In a ball screw's nut, the balls of each circuit must leave the groove, cross the shaft's crest and rejoin one lead back. Design the insert that guides them, both ways.

Take the screw's axis as datum, with x outward through the insert's middle. The nut has a 43 mm bore and a blind pocket: 32 mm diameter, centred at x = 12.5, 18 mm wide along the axis. The shaft is 40 mm, its crest edges rounded 0.6. Balls are 6.35 mm on a 41.6 mm circle, right-hand, lead 10; the groove crosses x at z = ±5 from the pocket's middle. Its +5 turn is empty toward +y, its -5 turn toward -y. Its section is two 3.37 mm arcs, centres 0.13 off the middle, reaching 24.0 mm from the axis.

It comes in along the bore, then outward. Passing balls push it outward, in grease. 18,000 a year.

An S-shaped channel that also rises is awkward to cut but easy to mould, and 18,000 a year pays for a mould. Acetal slides well against steel balls.

The crossover takes 70° of the turn and lifts the balls 2.7 mm, so they pass 0.3 mm above the crest. The channel is 3.45 mm in radius at the middle and 3.3 at its mouths, where it leaves about 0.12 mm round the ball and leads it into the groove. It opens toward the shaft, with walls flared 2°, so the mould can pull straight out.

The balls push outward, so a round back rests on the pocket's floor and takes that force. Four crush ribs measure 18.3 mm across in the 18 mm pocket and hold the insert until the shaft is in; their ends taper to enter. Two wings lie in the empty groove with 0.05 mm of play and stop it twisting. The back is cored beside the channel to keep the walls thin. The inner face clears the shaft by 0.25 mm.

The model, in CadQuery:

```python
"""Deflector."""

import cadquery as cq
from math import asin, atan, cos, degrees, pi, radians, sin, tan

SCREW_D = 40
LEAD = 10
BALL_D = 6.35
BALL_CIRCLE_R = 20.8
ARCH_R = 0.53 * BALL_D
CONTACT_ANGLE = 45
ARCH_OFFSET = (ARCH_R - BALL_D / 2) * sin(radians(CONTACT_ANGLE))
LEAD_ANGLE = degrees(atan(LEAD / (2 * pi * BALL_CIRCLE_R)))
ARCH_END, LIP_L = 62.5, 3  # beyond this angle from its root the nut's flank goes on straight
EDGE_BREAK = 0.5
BORE_D = 43
RETURN_ANGLE, RETURN_LIFT = 35, 2.7  # half the arc of a crossover, and its rise over the crest
CHANNEL_R, MOUTH_R = 3.45, 3.3  # the channel narrows toward its mouths, to lead the balls into the track
CHANNEL_FLARE, CHANNEL_SIDE = 2, 4
MOUTH_TRIM_Y, MOUTH_TRIM_R = 17, 3  # cuts the roof back to a land at each mouth
POCKET_D, POCKET_OFFSET, POCKET_W = 32, 12.5, 18  # blind seat left by a keyseat cutter
DEFLECTOR_W, DEFLECTOR_GAP, DEFLECTOR_TIP_X = 17.8, 0.25, 14.5
WING_ANGLES, WING_PLAY = (25, 60), 0.05  # a wing lies in the idle track on either side and keeps it from turning
DEFLECTOR_BACK_D = POCKET_D + 0.08
RIB_D, RIB_Y, RIB_GRIP = 1.2, 8, 0.3  # two crush ribs a side, and their interference across the pocket
RIB_X, RIB_L, RIB_LEAD_IN = 24, 7, 2  # beyond RIB_X they taper, to enter the pocket
CORING = [(-3, 7.5), (-3, 6.3), (8.5, 1), (13, 1), (13, 7.5)]  # (y, z) beside the channel
CORING_WALL, DRAFT, SIDE_DRAFT = 2, 1, 0.6
BOTH_ENDS = (0, 180)  # turns about x


def nut_groove(gap=0):
    """The section of the nut's groove, less a gap all round; x points outward."""
    radius = ARCH_R - gap
    root, end = asin(ARCH_OFFSET / radius), radians(ARCH_END)

    def flank(angle):
        return (
            BALL_CIRCLE_R - ARCH_OFFSET + radius * cos(angle),
            -ARCH_OFFSET + radius * sin(angle),
        )

    (mid_x, mid_y), (end_x, end_y) = flank((root + end) / 2), flank(end)
    lip_x, lip_y = end_x - LIP_L * sin(end), end_y + LIP_L * cos(end)
    return (
        cq.Workplane("XZ")
        .transformed(rotate=(LEAD_ANGLE, 0, 0))
        .moveTo(lip_x, -lip_y)
        .lineTo(end_x, -end_y)
        .threePointArc((mid_x, -mid_y), (flank(root)[0], 0))
        .threePointArc((mid_x, mid_y), (end_x, end_y))
        .lineTo(lip_x, lip_y)
        .close()
    )


def track(section, turns):
    """A groove of a part of a turn, from +x at z = 0."""
    return section.sweep(cq.Wire.makeHelix(LEAD, turns * LEAD, BALL_CIRCLE_R), isFrenet=True)


def crossover(t):
    """A ball's centre in a deflector: it leaves the track at t = -1, tops the crest at 0, and is one lead back at 1."""
    angle, s = radians(RETURN_ANGLE) * t, max(-1, min(1, t))
    r = BALL_CIRCLE_R + RETURN_LIFT * (1 - abs(s) ** 3) ** 2
    return cq.Vector(r * cos(angle), r * sin(angle), LEAD * (degrees(angle) / 360 - sin(s * pi / 2) / 2))


def make_channel():
    """The crossover's room: a U that opens toward the shaft, lofted along the balls' path."""
    flare = radians(90 - CHANNEL_FLARE)
    sections = []
    for t in [k / 10 for k in range(-15, 16)]:
        along = (crossover(t + 0.01) - crossover(t - 0.01)).normalized()
        radius = MOUTH_R + (CHANNEL_R - MOUTH_R) * max(0, 1 - t ** 4) ** 2
        x, y = radius * cos(flare), radius * sin(flare)
        side_x, side_y = x - CHANNEL_SIDE * sin(flare), y + CHANNEL_SIDE * cos(flare)
        plane = cq.Plane(origin=crossover(t), xDir=cq.Vector(1, 0, 0) - along * along.x, normal=along)
        sections.append(
            cq.Workplane(plane)
            .moveTo(x, -y)
            .threePointArc((radius, 0), (x, y))
            .lineTo(side_x, side_y)
            .lineTo(side_x, -side_y)
            .close()
            .val()
        )
    return cq.Solid.makeLoft(sections)


def deflector_blank():
    """The deflector's outside: its round back, its two wings and its crush ribs."""
    start, end = WING_ANGLES
    wing = (
        track(nut_groove(WING_PLAY), (end - start) / 360)
        .rotate((0, 0, 0), (0, 0, 1), start)
        .translate((0, 0, LEAD * (0.5 + start / 360)))
    )
    blank = (
        cq.Workplane("XY")
        .cylinder(POCKET_W, DEFLECTOR_BACK_D / 2)
        .rotate((0, 0, 0), (0, 0, 1), 180)
        .translate((POCKET_OFFSET, 0, 0))
    )
    for turn in BOTH_ENDS:
        blank = blank.union(wing.rotate((0, 0, 0), (1, 0, 0), turn))
    blank = blank.intersect(
        cq.Workplane("YZ", origin=(DEFLECTOR_TIP_X, 0, 0))
        .rect(BORE_D, DEFLECTOR_W)
        .extrude(POCKET_D / 2, taper=SIDE_DRAFT)
    )
    rib = (
        cq.Workplane("XY")
        .polyline([
            (RIB_X - RIB_L, 0),
            (RIB_X - RIB_L, RIB_D / 2),
            (RIB_X, RIB_D / 2),
            (RIB_X + RIB_LEAD_IN, RIB_D / 8),
            (RIB_X + RIB_LEAD_IN, 0),
        ])
        .close()
        .revolve(360, (0, 0), (1, 0))
    )
    rib_z = (POCKET_W + RIB_GRIP - RIB_D) / 2
    for y in (-RIB_Y, RIB_Y):
        for z in (-rib_z, rib_z):
            blank = blank.union(rib.translate((0, y, z)))
    return blank


blank, channel, inner_r = deflector_blank(), make_channel(), SCREW_D / 2 + DEFLECTOR_GAP
pocket = cq.Sketch().polygon([*CORING, CORING[0]]).vertices().fillet(EDGE_BREAK)
coring = (
    cq.Workplane("YZ", origin=(POCKET_OFFSET + POCKET_D / 2 + EDGE_BREAK, 0, 0))
    .placeSketch(pocket)
    .extrude(-POCKET_D / 2, taper=DRAFT)
    .cut(cq.Workplane("XY").cylinder(POCKET_W, inner_r + CORING_WALL))
)
mouth_trim = (
    cq.Workplane("YZ")
    .center(MOUTH_TRIM_Y, crossover(1).z)
    .circle(MOUTH_TRIM_R)
    .extrude(BORE_D, both=True)
)

deflector = (
    blank
    .cut(cq.Workplane("XY").circle(inner_r).extrude(POCKET_W, both=True))
    .cut(channel)
)
for turn in BOTH_ENDS:
    deflector = (
        deflector
        .cut(coring.rotate((0, 0, 0), (1, 0, 0), turn))
        .cut(mouth_trim.rotate((0, 0, 0), (1, 0, 0), turn))
    )

result = deflector
```
